Design the seal between a servo motor's rear shield and the cover over its encoder. Both faces are flat, machined aluminium with no groove.

Taking the shaft axis as datum, y up: the joint's outline is 72 mm wide, from y = -36 to 43.5. The top corners are cut from (±36, 37.5) to (±29, 43.5), the bottom ones from (±36, -28.6) to (±28.6, -36), all rounded at 2 mm. Four M3 screws pass at x = ±31.2, y = 33.25 and -25.75. The rooms on both sides begin 33.2 mm from the axis at the left and right. They reach down to y = -33.6 in the shield and -33.3 in the cover, up to 38.8 and 40.8, and step in at the corners round the screws. Inside them, a sprung plate lying in the joint's plane reaches x = ±32.5, give or take 0.3 mm by the play of its screws, and must not be touched.

It meets oily coolant mist and up to about 100 °C, must keep out jets to IP65, and is reused after service. 5,000 a year.

Flat faces without a groove call for a flat gasket. FKM stands both the oil and the 100 °C. It is cut from 0.5 mm sheet on a steel-rule die, a cheap tool for a plain outline.

The outside follows the joint, so the edge shows no step. The opening is 67.2 mm wide. The land is about 2.7 mm wide at the left and right, and carries 2.4 mm of rubber there. An opening of 65.6 mm would let the rubber cover the whole land, but as cut it would be 0.3 mm clear of the sprung plate on each side, and that is too little. Squeezed by 0.1 mm, the land pushes out 2.4 x 0.1 = 0.24 mm² of rubber, half of it inward, which moves the edge by about 0.3 mm; the screw holes let the gasket shift by another 0.2 mm, and the plate may lie 0.3 mm off. That is 0.8 mm in all, so the rubber could lap the plate by 0.5 mm. Even an opening flush with the shield's room, 66.4 mm wide, would lack 0.1 mm. At 67.2 mm the gasket is 1.1 mm clear as cut, and 1.1 - 0.3 - 0.2 - 0.3 = 0.3 mm at worst, which is left for the die's tolerance. At the corners the rubber widens round the four 3.4 mm screw holes.

The screws squeeze it to about 0.4 mm, a fifth of its thickness. Thin sheet has little height to creep, so the screws keep their pull.

The model, in OpenSCAD:

```openscad
// Cover gasket.

$fn = 96;

SIDE = 72;
CORNER_D = 92;
CORNER_R = 2;
HALF = SIDE / 2;
GASKET_T = 0.5;
CLEARANCE_3 = 3.4;
PEDESTAL_TOP = 43.5;
PEDESTAL_TOP_W = 58;
PEDESTAL_EAVE = 37.5;
CAVITY_TOP = 38.8;
COVER_MID = (PEDESTAL_TOP - HALF) / 2;
COVER_SCREW_X = 31.2;
COVER_SCREW_Y = 29.5;
FLUTE_X = 25.5;
FLUTE_Y = 24.5;
FLUTE_R = 5.5;
eps = 0.1;

function corners(x, y, middle = [0, 0]) =
    [for (s = [[1, 1], [-1, 1], [-1, -1], [1, -1]]) middle + [s.x * x, s.y * y]];

function symmetric(right) =
    concat(right, [for (i = [len(right) - 1 : -1 : 0]) [-right[i].x, right[i].y]]);

COVER_HOLES = corners(COVER_SCREW_X, COVER_SCREW_Y, [0, COVER_MID]);

module circles(points, d) {
    for (p = points)
        translate(p) circle(d = d);
}

// The section of rear shield and cover flange.
module pedestal_outline() {
    foot = sqrt(pow(CORNER_D / 2, 2) - pow(HALF, 2));
    offset(r = CORNER_R) offset(delta = -CORNER_R)
        polygon(symmetric([
            [foot, -HALF],
            [HALF, -foot],
            [HALF, PEDESTAL_EAVE],
            [PEDESTAL_TOP_W / 2, PEDESTAL_TOP]
        ]));
}

// A rectangle less the four corners in which the cover screws lie.
module fluted_outline(width, bottom, top, inset, edge_r) {
    x = FLUTE_X - inset;
    low = COVER_MID - FLUTE_Y + inset;
    high = COVER_MID + FLUTE_Y - inset;
    flute_r = FLUTE_R + inset;
    offset(r = edge_r) offset(delta = -edge_r)
        offset(r = -flute_r) offset(delta = flute_r)
            polygon(symmetric([
                [x, bottom],
                [x, low],
                [width / 2, low],
                [width / 2, high],
                [x, high],
                [x, top]
            ]));
}

// Wider than the rooms at the left and right, to stay clear of the sprung plate when squeezed
module gasket_opening() {
    fluted_outline(SIDE - 4.8, 3.2 - HALF, CAVITY_TOP, 1.2, 1);
}

module gasket() {
    difference() {
        linear_extrude(GASKET_T) pedestal_outline();
        translate([0, 0, -eps])
            linear_extrude(GASKET_T + 2 * eps) {
                gasket_opening();
                circles(COVER_HOLES, CLEARANCE_3);
            }
    }
}

gasket();
```
